Each arm of the drone carries a motor controller in a metal housing on top of a round tube. A power socket hangs from the circuit board through an opening in the housing's floor, toward the tube. Damp air and water from the tube must not reach the board.

Heights count from the tube's axis. The opening is 34 x 24 mm with 6 mm corner radii. Its wall runs from 25.1 mm, where it is shortest, up to the floor at 27.8 mm. Nothing may stand above the floor, as a thermal pad lies beside the opening. The socket is 24 x 18 mm with 3 mm radii, in the middle of the opening, and passes right through.

The board is changed in the field: it is lifted straight up, and the seal should come with it. 1,200 a year, hot when flying.

A flat rubber ring round the socket fills the opening. It is bonded to the socket, so that it rides up with the board. I cut it from EPDM sheet on a steel-rule die; a plain plate needs no mould.

The outside is 34.6 x 24.6 mm, 0.3 mm over the opening on each side. The ring is 5.3 mm wide at the ends and 3.3 mm along the sides, so this squeezes it by about 6 and 9 %. That is enough to press it on both the housing and the socket, yet it can still be pushed in and drawn out by hand. The hole matches the socket at 24 x 18 mm. So a loose ring would have no grip of its own on the socket: the housing would hold it at least as hard, and it could slide up the socket as the board goes in, or stay behind when the board is lifted. Before the board is fitted, the ring is therefore bonded to the socket all round with cyanoacrylate for rubber, its top 1.2 mm below the board's underside, which lies at 29 mm.

The opening's wall is only 2.7 mm high at its shortest. A sheet of 2.5 mm fits inside that, with its top flush with the floor at 27.8 mm.

CAD program (CadQuery, mm):

```python
"""Supply seal. Shuts the way from the tube round the supply socket and, bonded to the socket, comes out with the board.
z = 0 is its underside, 25.3 mm above the tube's axis; x counts from the housing's inner end."""

import cadquery as cq


def rounded(w, h, r, x=0, y=0):
    return cq.Sketch().push([(x, y)]).rect(w, h).reset().vertices().fillet(r).reset()


LEAD_HOLE = 29
LEAD_WAY = (34, 24, 6)
SUPPLY_BODY = (24, 18)
SUPPLY_SEAL = (25.3, 2.5)  # its underside and thickness

seal = (
    cq.Workplane("XY")
    .placeSketch(rounded(LEAD_WAY[0] + 0.6, LEAD_WAY[1] + 0.6, LEAD_WAY[2] + 0.3, LEAD_HOLE))
    .extrude(SUPPLY_SEAL[1])
)
seal = seal.cut(
    cq.Workplane("XY").placeSketch(rounded(*SUPPLY_BODY, 3, LEAD_HOLE)).extrude(SUPPLY_SEAL[1])
)

result = seal
```
